Design the outward end stop for the focusing lens cell of a night viewer. The cell screws in and out of a plastic body, and your part rides on its inner end.

Take the cell's inner end as 0 and measure forward. The cell has a male thread M26.5 x 0.5 from 0 to 2.1 mm, a relief to 3.1 mm, then a shoulder of 28.1 mm diameter. In the body, a 30.6 mm bore ends at a shoulder where it narrows to 28.2 mm, with a 0.25 mm chamfer on that edge. With the cell at infinity that shoulder is 6.6 mm forward of 0, and the cell must be stopped after 3.5 mm of travel. An intensifier module stands only 0.7 mm behind 0, and setting infinity can use up 0.6 mm of that.

A user forcing the focus ring presses the stop with about 340 N. It is fitted from inside the body, down the bore, and must not work loose.

The stop has to go on after the cell is in the body, so it is a threaded ring. It is turned from aluminium 6061 and black anodised, which also keeps stray light down beside the module.

It is 3.1 mm long. It tightens against the cell's shoulder and ends flush with the cell's tail, so it takes none of the 0.7 mm in front of the module. Its front face then stands 3.5 mm from the body's shoulder, which is the travel asked for.

The outside is 30.2 mm, 0.4 mm under the bore. After the edge chamfers it meets the body's shoulder on a ring about 0.5 mm wide, some 46 mm², so 340 N gives about 7 MPa on the plastic. About four turns of thread carry the load.

Two opposite notches in the rear face, 1.5 mm wide and 1 mm deep, take a ring spanner. Locking compound holds the thread.

The model, in CadQuery:

```python
"""Keeper, the cell's outward end stop.

Its front face lies on z = 0 and +z runs rearward, so the cell's inner end, the brief's 0, is at z = 3.1.
Names that end in _X are stations along the viewer's optical axis, + toward the eye: CHAMBER_X is the body's
shoulder, KEEPER_X the ring's front face and TAIL_X the cell's inner end.
"""

import cadquery as cq

EDGE = 0.25  # chamfer of turned corners
BODY_D = 43
CHAMBER_X = -24.3
FOCUS_STROKE = 3.5
KEEPER_D, KEEPER_THREAD, KEEPER_X, TAIL_X = 30.2, (26.5, 0.5), CHAMBER_X + FOCUS_STROKE, -17.7
SPANNER_W, SPANNER_DEPTH = 1.5, 1

z = TAIL_X - KEEPER_X

ring = (
    cq.Workplane("XY")
    .circle(KEEPER_D / 2)
    .circle(KEEPER_THREAD[0] / 2)
    .extrude(z)
    .edges("%CIRCLE")
    .chamfer(EDGE)
)

result = ring.cut(
    cq.Workplane("XY", origin=(0, 0, z)).box(BODY_D, SPANNER_W, 2 * SPANNER_DEPTH)
)
```
